- Carries a joint motor's rotor and drives the reducer's cam, round a tube.
- Datum z = 0: front end, in the cam.
- Cam: 55 mm socket, 4 mm deep, six M3 screws on 49 mm.
- Lip seal, 55 mm: z = 10.5 to 18.5.
- Front bearing, 55 x 72 x 9: z = 21 to 30, held both ways.
- Rotor: 68 mm bore, z = 41 to 63, pressed on from the rear.
- Rear bearing, 50 x 65 x 7: z = 64 to 71.
- Brake disc: sliding, 46.2 mm square hole cornered to 50.2, near z = 79.
- Encoder hub: on the rear end at z = 92, 49.84 mm bore, four M3 screws on 43.5 mm.
- Tube: 34.5 mm, or 35.6 mm up to z = 7, where a 42 x 4 mm seal turns with the shaft.
- 10.2 N m, 370 N thrust either way, 2,020 rpm; 2,500 a year.

Everything slides on from one end or the other, so the diameters fall away from a 72 mm collar: 59 and 55 mm to the front, 68, 54 and 50 mm to the rear.

The shaft is turned from 42CrMo4 tube. The seal land is induction hardened against wear, and it and the seats are ground. The front bearing sits between a 59 mm shoulder and a snap ring, whose groove is 53.8 mm across, so thrust is taken both ways.

The bore is 40 mm in front and 37 mm at the tail, which keeps 1.25 mm from the tube. Under the rotor it opens to 54 mm over 16 mm of length. That removes 0.13 kg and still leaves 7 mm of wall.

Four flats, 46 mm across, drive the brake disc. The tail's M3 threads reach a radius of 23.25 mm and would break through a flat at 23, so they stand at the corners, where the radius is 24.9.

The model, in CadQuery:

```python
"""Motor shaft."""

import cadquery as cq

edge, burr = 0.5, 0.3
tight = 0.05
snug = 0.01
locate = 0.01  # play of the shaft's nose in the cam's socket, on the diameter: the nose is ground to the measured socket
pitch = {3: 0.5, 4: 0.7, 5: 0.8, 6: 1}
cam_pcd, cam_screws = 49, 6
rotor_bore_d = 68
rotor_l = 22
front_bearing = (55, 72, 9)
rear_bearing = (50, 65, 7)
shaft_l, shaft_bore_d, shaft_tap = 92, 40, 7
tube_seal_d, tube_seal_w = 42, 4
shaft_front_seat, shaft_neck_d, shaft_collar_d, shaft_collar_t, shaft_rotor_seat = 21, 59, 72, 2, 41
shaft_groove_d = 53.8
snap_groove_w = 1.6
shaft_snap_t = 1.5
shaft_hollow_d, shaft_hollow = 54, (42, 58)
shaft_step_d, shaft_rear_seat = 54, 64
drive_d, drive_af, drive_flats, drive_from = 49.8, 46, 4, 74
tail_bore_d, tail_pcd = 37, 43.5


def turned(outside, inside):
    """A turned piece from its half section of (diameter, z) corners, with its chamfers."""
    corners = outside + inside[::-1]
    points = []
    for i, (d, z, *size) in enumerate(corners):
        corner = cq.Vector(d / 2, z)
        if not size:
            points.append(corner)
            continue
        for near in (corners[i - 1], corners[(i + 1) % len(corners)]):
            along = (cq.Vector(near[0] / 2, near[1]) - corner).normalized()
            points.append(corner + along * size[0])
    return cq.Workplane("XZ").polyline(points).close().revolve(360, (0, 0, 0), (0, 1, 0))


def bored(*steps):
    """The room of a hole below z = 0, from its (diameter, depth) corners."""
    return turned([(d, -depth) for d, depth in steps], [(0, 0), (0, -steps[-1][1])])


def drill_depth(size, thread):
    return thread + 2 * pitch[size]


def tapped(size, thread):
    """A countersunk blind thread; it ends in its core hole."""
    core = size - pitch[size]
    return bored((size + 2 * burr, 0), (size, burr), (size, thread), (core, thread), (core, drill_depth(size, thread)))


shaft_nose_d, shaft_front_d, shaft_rear_d = front_bearing[0] - locate, front_bearing[0] + snug, rear_bearing[0] + snug
shaft_nose = [(shaft_nose_d, 0, edge)]
shaft_groove_z = shaft_front_seat - shaft_snap_t  # the snap ring bears on the groove's front wall, away from the bearing
shaft_groove = [(shaft_nose_d, shaft_groove_z), (shaft_groove_d, shaft_groove_z), (shaft_groove_d, shaft_groove_z + snap_groove_w), (shaft_front_d, shaft_groove_z + snap_groove_w)]
shaft_neck = [(shaft_front_d, shaft_front_seat + front_bearing[2]), (shaft_neck_d, shaft_front_seat + front_bearing[2], burr), (shaft_neck_d, shaft_rotor_seat - shaft_collar_t),
              (shaft_collar_d, shaft_rotor_seat - shaft_collar_t, burr)]
shaft_back = [(shaft_collar_d, shaft_rotor_seat, burr), (rotor_bore_d + tight, shaft_rotor_seat), (rotor_bore_d + tight, shaft_rotor_seat + rotor_l, edge), (shaft_step_d, shaft_rotor_seat + rotor_l),
              (shaft_step_d, shaft_rear_seat, burr), (shaft_rear_d, shaft_rear_seat), (shaft_rear_d, shaft_rear_seat + rear_bearing[2]), (drive_d, shaft_rear_seat + rear_bearing[2] + edge),
              (drive_d, shaft_l, edge)]
shaft_mouth = [(tube_seal_d, 0, burr), (tube_seal_d, tube_seal_w), (shaft_bore_d, tube_seal_w, burr)]
shaft_room = [(shaft_bore_d, shaft_hollow[0]), (shaft_hollow_d, shaft_hollow[0]), (shaft_hollow_d, shaft_hollow[1]), (tail_bore_d, shaft_hollow[1])]
shaft_tail = [(tail_bore_d, shaft_l, burr)]

shaft = turned(shaft_nose + shaft_groove + shaft_neck + shaft_back, shaft_mouth + shaft_room + shaft_tail)

# flats for the brake disc
flats = (
    cq.Workplane("XY", origin=(0, 0, drive_from))
    .rect(2 * drive_d, 2 * drive_d)
    .rect(drive_af, drive_af)
    .extrude(shaft_l - drive_from)
)

thread = tapped(3, shaft_tap).val()
cam_threads = (
    cq.Workplane("XY")
    .workplane(invert=True)
    .polarArray(cam_pcd / 2, 0, 360, cam_screws)
    .eachpoint(lambda place: thread.moved(place), True)
)
tail_threads = (
    cq.Workplane("XY", origin=(0, 0, shaft_l))
    .polarArray(tail_pcd / 2, 180 / drive_flats, 360, drive_flats)
    .eachpoint(lambda place: thread.moved(place), True)
)

result = shaft.cut(flats).cut(cam_threads).cut(tail_threads)
```
